Valve, circuit board and plugs on the moving shelf of a robot's runner arm need a cover against dust and fingers, 300 a year, which a fitter can take off quickly. With x and y from the arm's axis and z from the shelf's top, the shelf reaches from x 29 to 163 and y 55 to 237, and forward to y 39 beyond x 50; a valve 20 x 56 x 38 mm stands at 96, 112 and a board 60 x 45 mm, under 20 high, at 70, 190; a cable chain 50 wide and 32 high comes from +x at y 193 on a ledge of the shelf and ends at x 168, from where its cables and air tube go on through the +x side, and tubes and a lead leave to the front between x 80 and 105, up to z 30. There are M4 threads at x 62 and 120, y 45, the shelf stops at up to 11 m/s², and any tool made for it must work in one straight stroke.

The cover carries nothing but itself, so a 2.5 mm ABS shell is enough. It stands 87 mm high at the eaves, and a pointed roof and a creased back stiffen the thin walls.

Three openings lie in side walls, where a straight pull would normally need slides. I let them all run down to the rim and lean their edges 3 degrees, so that the core shuts on the cavity there. The chain's opening is 53 mm wide at its top and 35 high, 1.5 mm more than the chain at each side and 3 above; the chain ends 5 mm outside the wall, too near for a finger to pass. At the front, a single opening 32 wide and 60 high would be too large: the tubes reach only to z 30, and a finger 12 mm thick would get in over them. So there are two slots at x 86 and 106, each 6 mm wide at its top, 33 high and, with the same lean, 9.5 wide at the rim; one tube goes through each, with the lead under the first, and they bend aside the 5 mm or less to them. The piece of wall between the slots is 14 mm wide at its root, and a finger that pushes its free end with 10 N loads it to 23 MPa, about half of what ABS bears. All three openings also let the cover lift straight off, with chain and tubes left in place.

Two ears, 12 mm wide and 3 thick, reach forward from the front wall to the screws, where a key gets at them from above. The back edge only rests on the shelf; whether it rattles is to be tested.

The walls have 1 degree of draft, and the inside corners are rounded at 1.25 mm under the roof and, at the rim, at 3.5 mm between the walls.

The model, in CadQuery:

```python
"""Runner cover. x and y run from the arm's axis; the shelf's top, the brief's z 0, lies at z = 125 here."""

import math
import cadquery as cq

CLEARANCE = 4.5  # M4, ISO 273, medium
DRAFT = 1  # degrees, on the moulded pieces
WINDOW_DRAFT = 3  # degrees, on the edges of a side window, along which the halves of the mould shut on each other
INSIDE_R = 1.25  # half the wall, in the inside corners of caps and covers

SHELF_Z = 125
EAR_T = 3
SCREWS = [(62, 45), (120, 45)]

COVER_X = (29, 163)
COVER_Y = (55, 225)
COVER_TOP, ROOF_POINT = 212, 24
WALL = 2.5
COVER_R = 3.5
BACK_POINT = 12
BEVEL = 36
SLOT = (6, 33)  # the front slots, too narrow for a finger: width at the top, height
SLOT_X = (86, 106)
BIG_CHAIN_W, BIG_CHAIN_H = 50, 32
CROSS_CHAIN_Y = 193


def notch(width, height):
    """The outline of a drafted opening that is open to a moulding's rim."""
    half, lean = width / 2, height * math.tan(math.radians(WINDOW_DRAFT))
    return [(-half - lean, 0), (-half, height), (half, height), (half + lean, 0)]


def make_cover_body(wall=0.0, spare=0.0):
    """A valve cover as a solid: a pointed roof, and a back that is creased down its middle. With wall, the room inside it; with spare, that room so much smaller at its walls and roof."""
    left, right = COVER_X[0] + wall, COVER_X[1] - wall
    front, back = COVER_Y[0] + wall, COVER_Y[1] - wall
    middle, nose, facet = (left + right) / 2, back + BACK_POINT, COVER_Y[1] - 0.6 * (wall + spare)
    eave, r = COVER_TOP - wall - spare, COVER_R + WALL - wall - spare
    peak = eave + ROOF_POINT

    corners = [
        (left + spare, front + spare),
        (right - spare, front + spare),
        (right - spare, back - spare),
        (middle, nose - spare),
        (left + spare, back - spare),
    ]
    plan = cq.Sketch().polygon(corners + corners[:1]).vertices().fillet(r).reset()

    across = (
        cq.Workplane("XZ", origin=(0, nose, 0))
        .polyline([(left - 1, SHELF_Z), (left - 1, eave), (middle, peak), (right + 1, eave), (right + 1, SHELF_Z)])
        .close()
        .extrude(nose - front + 1)
    )
    along = (
        cq.Workplane("YZ", origin=(left - 1, 0, 0))
        .polyline([
            (front - 1, SHELF_Z),
            (front - 1, eave),
            ((front + back) / 2, peak),
            (facet - 6, eave),
            (facet + BACK_POINT, eave - BEVEL),
            (facet + BACK_POINT, SHELF_Z),
        ])
        .close()
        .extrude(right - left + 2)
    )
    return (
        cq.Workplane("XY", origin=(0, 0, SHELF_Z))
        .placeSketch(plan)
        .extrude(peak - SHELF_Z, taper=DRAFT)
        .intersect(across)
        .intersect(along)
    )


def make_cover_room():
    """The room inside a valve cover, with all its corners rounded."""
    shells = make_cover_body(WALL, INSIDE_R).solids().shell(INSIDE_R).shells().vals()
    outer = max(shells, key=lambda s: s.Area())
    return cq.Workplane(obj=cq.Solid.makeSolid(outer))


def make_front_slot(x):
    """The opening for one tube in a valve cover's front, as a solid."""
    return (
        cq.Workplane("XZ", origin=(x, COVER_Y[0], SHELF_Z))
        .polyline(notch(*SLOT))
        .close()
        .extrude(2 * WALL, both=True)
        .faces(">Z")
        .edges("|Y")
        .fillet(2)
    )


def make_chain_window():
    """The opening for the reach chain's cables in a valve cover's outer side, as a solid."""
    return (
        cq.Workplane("YZ", origin=(COVER_X[1], CROSS_CHAIN_Y, SHELF_Z))
        .polyline(notch(BIG_CHAIN_W + 3, BIG_CHAIN_H + 3))
        .close()
        .extrude(2 * WALL, both=True)
        .faces(">Z")
        .edges("|X")
        .fillet(2)
    )


cover = make_cover_body().cut(make_cover_room())

# ears, from the front wall to 6 beyond their screws
for x, y in SCREWS:
    ear = (
        cq.Workplane("XY", origin=(x, y - 6, SHELF_Z))
        .box(12, COVER_Y[0] + 2 - (y - 6), EAR_T, centered=(True, False, False))
        .edges("|Z")
        .edges("<Y")
        .fillet(4)
    )
    cover = cover.union(ear)
cover = cover.cut(
    cq.Workplane("XY", origin=(0, 0, SHELF_Z - 0.5))
    .pushPoints(SCREWS)
    .circle(CLEARANCE / 2)
    .extrude(EAR_T + 1)
)

for x in SLOT_X:
    cover = cover.cut(make_front_slot(x))
cover = cover.cut(make_chain_window())

result = cover
```
